Each leg of a fixed-legged service robot hides a steel post, and this part joins the post's end to the plate above or below it.

- Post: square tube 30 × 30 × 1.5 mm, steel, centred on the part.
- Plates: 6 mm steel, with four M6 screws on a 45 mm square about the post's axis. Their socket heads are 10 mm across.
- At the lower plate, the plate's edge runs 31 mm outboard of the post's axis, with a wheel beyond it.
- Worst load: 33 N m of bending in a post, when the robot is pushed until it tips.
- Dry, indoors, out of sight.
- The same part serves both ends of both posts: 400 a year.

Bending of 33 N m over a 45 mm screw pitch puts about 730 N on a pair of screws. They pull 7.5 mm outside the tube's face, so the plate sees 5.5 N m along that line. At 60 mm wide and 4 mm thick its section modulus is 160 mm³, and the stress is about 34 MPa. S235 has ample reserve, and 4 mm is thick enough to weld to a 1.5 mm tube.

The 60 mm square keeps 1 mm inside the lower plate's edge and leaves 4.2 mm of steel outside each 6.6 mm hole. The screw heads stay nearly 7 mm from the tube's corners, which leaves room for the fillet weld.

It is laser-cut in one pass, with 6 mm corners and a 20 mm hole in the middle. Coating waits until it is welded to the post.

The model, in build123d:

```python
"""Post flange."""

from functools import cache
from build123d import *

CLEAR = {3: 3.4, 4: 4.5, 5: 5.5, 6: 6.6}  # clearance holes
FLANGE = 60
FLANGE_T = 4
FLANGE_PITCH = 45
CUT = Mode.SUBTRACT


def grid(width, length, at=(0, 0)):
    return [(at[0] + i * width / 2, at[1] + j * length / 2) for i in (-1, 1) for j in (-1, 1)]


def holes(points, d):
    with Locations(*points):
        Circle(d / 2, mode=CUT)


@cache
def make_post_flange():
    with BuildPart() as flange:
        with BuildSketch():
            RectangleRounded(FLANGE, FLANGE, 6)
            holes(grid(FLANGE_PITCH, FLANGE_PITCH), CLEAR[6])
            holes([(0, 0)], 20)
        extrude(amount=FLANGE_T)
    return flange.part


result = make_post_flange()
```
